- Lifts one corner of a 25 g caged toy quadcopter; turns clockwise seen from above.
- Datum: motor axis, z = 0 on the can's upper face.
- Shaft: 0.8 mm, plain, ends at z 5.0. The motor's bush, 2.2 mm across, rises to z 1.0.
- Two motor claws, radius 2.8 to 4.5, reach z 2.0. Struts lie below z 0.
- Screw eyes at radius 15.3 reach z 4.4. The guard's underside is at z 9.8 on the axis and 9.2 at its lowest over the blades.
- Duty: 27,500 rpm in the hover; 35,000 rpm, 0.45 mN m and 0.1 N of lift at full throttle; 1.4 mN m in a jam.
- Strikes fingers and furniture now and then; must not cut or shatter.
- Users replace it by hand. The clockwise motor's arm carries one raised pip, the other type two.
- 400,000 a year.

Tips at 35,000 rpm move at 54 m/s, so the blade has to be light and bend rather than chip. That points to injection moulded PP. Three blades reach 14.75 mm from the axis, 0.5 mm inside the screw eyes.

Pitch falls from about 35° at the root to 15° at the tip. From mid-blade outward this advances about 25 to 27 mm a turn, so the outer half works at a similar angle to the air. The sections are cambered and at most 0.85 mm thick, which still fills in the mould, and 0.2 mm fillets blend them into the hub.

The hub is 4.7 mm across and stays 2 mm above the claws. A 2.5 mm neck reaches down between them to grip more shaft. In the bore, three flats on a 0.7 mm circle crush onto the 0.8 mm shaft, with room between them for the displaced plastic. The shaft's end seats against solid hub, which sets the height. One pip under the hub matches the arm.

CAD program (CadQuery, mm):

```python
"""Propeller CW. The top of the hub lies on z = 0 here, which is z 7.3 in the brief; MOTOR_Z and HUB_TOP are heights above the motor holders' feet."""

from math import cos, hypot, radians, tan
import cadquery as cq

MOTOR_L = 16
MOTOR_Z = 1.8
MOTOR_TOP = MOTOR_Z + MOTOR_L
SHAFT_OUT = 5
PIPS = {-1: [0], 1: [-1, 1]}  # one pip under each clockwise propeller and its arm, two under the others
PIP_D = 0.9
PIP_H = 0.3
HUB_D, HUB_H, HUB_TOP, ROOT_R = 4.7, 3.3, 25.1, 0.2
NECK_D, NECK_H = 2.5, 2.5
HUB_HOLE, HUB_HOLE_H = 1, 1.2
HUB_GRIP = 0.7  # three flats in the bore crush on the 0.8 mm shaft, into the room between them
HUB_SEAT = HUB_TOP - MOTOR_TOP - SHAFT_OUT  # the shaft's end seats so far under the hub's top
BLADES = 3
BLADE_PLAN = [(1.2, 1, 0), (7, 2.5, 14), (14.1, 2.9, 1.2), (14.9, -0.9, 1.2), (7.9, -5.3, 1.6), (1.2, -1.2, 0)]  # corners and their radii
BLADE_STATIONS = [  # radius, height from the hub's top, pitch angle, leading and trailing edge, and a thickness that fills
    (0.8, -1.45, 36, 1.2, -1.4, 0.75), (3.4, -1.7, 35, 1.6, -2.6, 0.75), (5.8, -1.95, 33, 2.2, -4, 0.85), (8.2, -2.05, 28, 2.5, -5, 0.85),
    (10.6, -2, 22, 2.7, -3.7, 0.85), (13, -1.95, 17.5, 2.8, -2.1, 0.8), (15.4, -1.9, 14, 2.9, -0.7, 0.7)]
BLADE_SECTION = [(-0.12, 0.05), (0, 0.55), (0.15, 0.95), (0.45, 1), (0.82, 0.85), (1, 0.38), (1.06, 0.05)]  # share of the chord from the leading edge, and of the thickness
BLADE_CAMBER = 30  # radius of the sections


def pip():
    """It stands down from z = 0."""
    return cq.Solid.makeCone(PIP_D / 2, PIP_D / 2 - PIP_H / 3, PIP_H, cq.Vector(0, 0, 0), cq.Vector(0, 0, -1))


def blade_sheet(hand):
    """The twisted aerofoil that a blade is cut from."""
    sections = []
    for radius, height, pitch, leading, trailing, thick in BLADE_STATIONS:
        upper, lower = [], []
        for along, share in BLADE_SECTION:
            y = leading + along * (trailing - leading)
            z, half = height + y * tan(radians(pitch)) - y * y / (2 * BLADE_CAMBER), share * thick / cos(radians(pitch)) / 2
            upper.append((hand * y, z + half))
            lower.append((hand * y, z - half))
        section = (
            cq.Workplane("YZ", origin=(radius, 0, 0))
            .spline(upper)
            .lineTo(*lower[-1])
            .spline(lower[::-1])
            .close()
        )
        sections.append(section.val())
    return cq.Workplane(obj=cq.Solid.makeLoft(sections))


def blade_plan(hand):
    plan = (
        cq.Workplane("XY")
        .polyline([(x, hand * y) for x, y, _ in BLADE_PLAN])
        .close()
        .extrude(2 * HUB_H, both=True)
    )
    for x, y, radius in BLADE_PLAN:
        if radius:
            plan = plan.edges(cq.selectors.NearestToPointSelector((x, hand * y, 0))).fillet(radius)
    return plan


def at_root(edge):
    middle = edge.positionAt(0.5)
    return abs(hypot(middle.x, middle.y) - HUB_D / 2) < 0.01 and middle.x > 0 and abs(middle.z) < HUB_H


hand = -1

blade = blade_sheet(hand).intersect(blade_plan(hand))

# the blade with its blend into the hub
hub = (
    cq.Workplane("XY")
    .circle(HUB_D / 2)
    .extrude(2 * HUB_H, both=True)
    .rotate((0, 0, 0), (0, 0, 1), 180)
)
rooted = hub.union(blade).edges().filter(at_root).fillet(ROOT_R).cut(hub)

prop = (
    cq.Workplane("XZ")
    .moveTo(0, 0)
    .lineTo(0, -HUB_H - NECK_H)
    .lineTo(NECK_D / 2, -HUB_H - NECK_H)
    .lineTo(NECK_D / 2, -HUB_H)
    .lineTo(HUB_D / 2, -HUB_H)
    .lineTo(HUB_D / 2, -0.2)
    .tangentArcPoint((HUB_D / 2 - 0.2, 0), relative=False)
    .close()
    .revolve(360, (0, 0, 0), (0, 1, 0))
    .rotate((0, 0, 0), (0, 0, 1), 180)
)
for i in range(BLADES):
    prop = prop.union(rooted.rotate((0, 0, 0), (0, 0, 1), i * 360 / BLADES))

mark = pip()
prop = prop.union(
    cq.Workplane("XY", origin=(0, 0, -HUB_H))
    .polarArray((HUB_D + NECK_D) / 4, 60, 360, len(PIPS[hand]))
    .eachpoint(lambda loc: mark.moved(loc), True)
)

bore = (
    cq.Workplane("XY", origin=(0, 0, -HUB_SEAT))
    .circle(HUB_HOLE / 2)
    .extrude(-HUB_H - NECK_H)
    .rotate((0, 0, 0), (0, 0, 1), 180)
)
grip = (
    cq.Workplane("XY", origin=(0, 0, -HUB_SEAT))
    .polyline([
        (HUB_GRIP, 0),
        (-HUB_GRIP / 2, HUB_GRIP * cos(radians(30))),
        (-HUB_GRIP / 2, -HUB_GRIP * cos(radians(30))),
    ])
    .close()
    .extrude(-HUB_H - NECK_H)
)
prop = prop.cut(bore.intersect(grip))
prop = prop.cut(cq.Workplane("XY").circle(HUB_HOLE / 2).extrude(-HUB_HOLE_H))

# lead-in for the shaft
lead_in = cq.Solid.makeCone(HUB_HOLE / 2 + 0.1, HUB_GRIP / 2 - 0.1, 0.5, cq.Vector(0, 0, -HUB_H - NECK_H), cq.Vector(0, 0, 1))
prop = prop.cut(cq.Workplane(obj=lead_in))

result = prop
```
